Design the piece that joins a robot head's turning drive to the universal joint in its neck. The datum is the joint's centre. Below sits a cross, 34 mm long fore and aft, whose corners sweep a 13 mm radius as the head rolls 15° each way on 5 mm pins along that length. Above, the drive's shaft ends 21 mm up, with four M2.5 screws on a 9 mm circle and two 2 mm dowels on the same circle, at left and right. Two push rods end in 9 mm long balls, centred 18.5 mm to each side and 20.2 mm forward, at the datum's height, on M3 screws; each can push with 225 N. A cup for the neck's skin is held by M3 screws 11 mm up, on faces 23 mm in front and behind. Everything must stay inside a 70 mm circle. Indoors, 20 a year.

Both pins must lie on one line, or the joint binds. I mill a fork from one aluminium block, 28 × 27 × 46.4 mm, and ream both lugs in line to 4.98 mm, so that the 5 mm pins are pressed in and turn only in the cross. The gap of 34.4 mm leaves 0.2 mm at each end of the cross. The base's inner face lies 16 mm from the pins, clear of the 13 mm sweep, and the base is 5 mm thick.

The rods' balls screw into the flanks of the front lug, in line with its pin. The cross tips freely about its other axis, so the front and rear pins share the rods' 450 N equally: 225 / (5 × 6) = 7.5 MPa on average in each 6 mm lug. The lugs' tips are rounded at only 3 mm, which keeps the flank flat to 3 mm below the screw's axis, where the ball needs 2.1 mm. A 6 mm rounding would start at the height of the balls' screws, so the lower half of each ball's 4.2 mm end face would stand up to 0.4 mm off the flank and the screw could bend. Dowels take the drive's torque, so its screws only clamp. The inside corners have a 3.2 mm radius for a 6 mm cutter, and the lugs flare by 0.7 mm at their tips to lead the cross in.

CAD program (build123d, mm):

```python
"""Neck yoke. The origin is the joint's centre; y points down and z forward."""

import math
from collections import namedtuple
from build123d import *

NECK_Z = 1462
CUP_SCREW_Z = 1473
RoundServo = namedtuple("RoundServo", "d long horn_d proud horn_circle screw flange_circle rear bore bearing")
Bearing = namedtuple("Bearing", "bore outside wide ring flange flange_t", defaults=[0, 0])
B6802 = Bearing(15, 24, 5, 17.9)
ROUND_S = RoundServo(34, 36, 17.5, 2.5, 9, 2.5, 29, (7, 7), 0, B6802)
PITCH = {2: 0.4, 2.5: 0.45, 3: 0.5, 4: 0.7, 5: 0.8, 6: 1, 8: 1.25}  # ISO coarse threads
CLEAR = {2: 2.4, 2.5: 2.9, 3: 3.4, 4: 4.5, 5: 5.5, 6: 6.6, 8: 9}
RUN = 0.2
DOWEL_GRIP = 0.02
FLANGE_DOWEL, DOWEL_PLAY = {3: (3, 10), 2.5: (2, 6)}, 0.02  # by a flange's screw: the two dowels that centre it and take its torque
FLARE = (2, 0.7)
NECK_PIN = 5
CROSS_Y = 17
LUG_T = 6
LUG_W = 28
YOKE_Z = 16
YOKE_T = 5
X, Y, Z = Vector(1, 0, 0), Vector(0, 1, 0), Vector(0, 0, 1)


def polar(radius, angle):
    return radius * math.cos(math.radians(angle)), radius * math.sin(math.radians(angle))


def circle_of(d, first=45):
    """Four holes on a circle."""
    return [polar(d / 2, first + 90 * k) for k in range(4)]


def facing(origin, normal):
    return Plane(origin, z_dir=normal)


def turned(profile, plane=Plane.XY):
    """A solid of revolution about the normal of a plane, from (radius, height) corners."""
    with BuildPart() as solid:
        with BuildSketch(Plane(plane.origin, plane.x_dir, -plane.y_dir)):
            Polygon(*profile, align=None)
        revolve(axis=Axis(plane.origin, plane.z_dir))
    return solid.part


Drilling = namedtuple("Drilling", "at along size depth kind through", defaults=[True])
SUNK_HEAD, DRILL_POINT = 2.24, 0.3  # diameters: ISO 10642 head, length of a 118 degree point


def drilled(holes):
    cutters = []
    for h in holes:
        r = CLEAR[h.size] / 2 if h.kind in ("clear", "sunk") else h.size / 2
        mouth = [(SUNK_HEAD * h.size / 2, 0), (r, SUNK_HEAD * h.size / 2 - r)] if h.kind == "sunk" else [(r, 0)]
        end = [(r, h.depth), (0, h.depth + 2 * r * DRILL_POINT * (h.kind == "ream" and not h.through))]
        if h.kind == "tap" and not h.through:
            core, floor = r - PITCH[h.size] / 2, h.depth + 3 * PITCH[h.size]
            end = [(r, h.depth), (core, h.depth), (core, floor), (0, floor + 2 * core * DRILL_POINT)]
        cutters.append(turned([(0, 0), *mouth, *end], facing(h.at, h.along)))
    return cutters


def dowel_spots(d):
    return circle_of(d, 0)[::2]


def dowel_holes(servo, plane, depth, fit, through=True):
    """The reamed holes of a flange's dowels, from a face inward; fit is what they are over the dowels."""
    return [Drilling(plane.from_local_coords(at), -plane.z_dir, FLANGE_DOWEL[servo.screw][0] + fit, depth, "ream", through) for at in dowel_spots(servo.horn_circle)]


FORK_ROOT_R = 3.2


def fork_gap(low, high, reach, nose):
    """The room between a fork's cheeks, in y and z; it widens at their tips."""
    long, deep = FLARE
    with BuildSketch() as gap:
        Polygon((-reach, low), (nose - long, low), (nose, low - deep), (reach, low - deep), (reach, high + deep), (nose, high + deep), (nose - long, high), (-reach, high), align=None)
        fillet(vertices().group_by(Axis.X)[0], FORK_ROOT_R)
    return gap.sketch


LUG_AT, LUG_NOSE = CROSS_Y + RUN, 6
LUG_TIP_R = 3  # leaves the flanks flat under the whole end faces of the rods' balls
NECK_YOKE_HOLES = [Drilling((0, 0, LUG_AT + LUG_T), -Z, NECK_PIN - DOWEL_GRIP, 2 * (LUG_AT + LUG_T), "ream"),
                   *(Drilling((x, -YOKE_Z - YOKE_T, z), Y, ROUND_S.screw, YOKE_T, "clear") for x, z in circle_of(ROUND_S.horn_circle)),
                   *(Drilling((s * LUG_W / 2, 0, LUG_AT + LUG_T / 2), X * -s, 3, 8, "tap", False) for s in (1, -1)),
                   *dowel_holes(ROUND_S, Plane((0, -YOKE_Z - YOKE_T, 0), X, -Y), YOKE_T, DOWEL_PLAY),
                   *(Drilling((0, NECK_Z - CUP_SCREW_Z, s * (LUG_AT + LUG_T)), Z * -s, 3, LUG_T, "tap") for s in (1, -1))]


def neck_gap():
    return fork_gap(-LUG_AT, LUG_AT, YOKE_Z, LUG_NOSE)


gap = neck_gap()
outer = LUG_AT + LUG_T
back = -YOKE_Z - YOKE_T
wide = LUG_W
nose = LUG_NOSE
holes = NECK_YOKE_HOLES

with BuildPart() as part:
    with BuildSketch():
        with Locations((0, (nose + back) / 2)):
            Rectangle(wide, nose - back)
        fillet(vertices().group_by(Axis.Y)[-1], LUG_TIP_R)
    extrude(amount=outer, both=True)
    with BuildSketch(Plane.YZ):
        add(gap)
    extrude(amount=wide, both=True, mode=Mode.SUBTRACT)
    add(drilled(holes), mode=Mode.SUBTRACT)

result = part.part
```
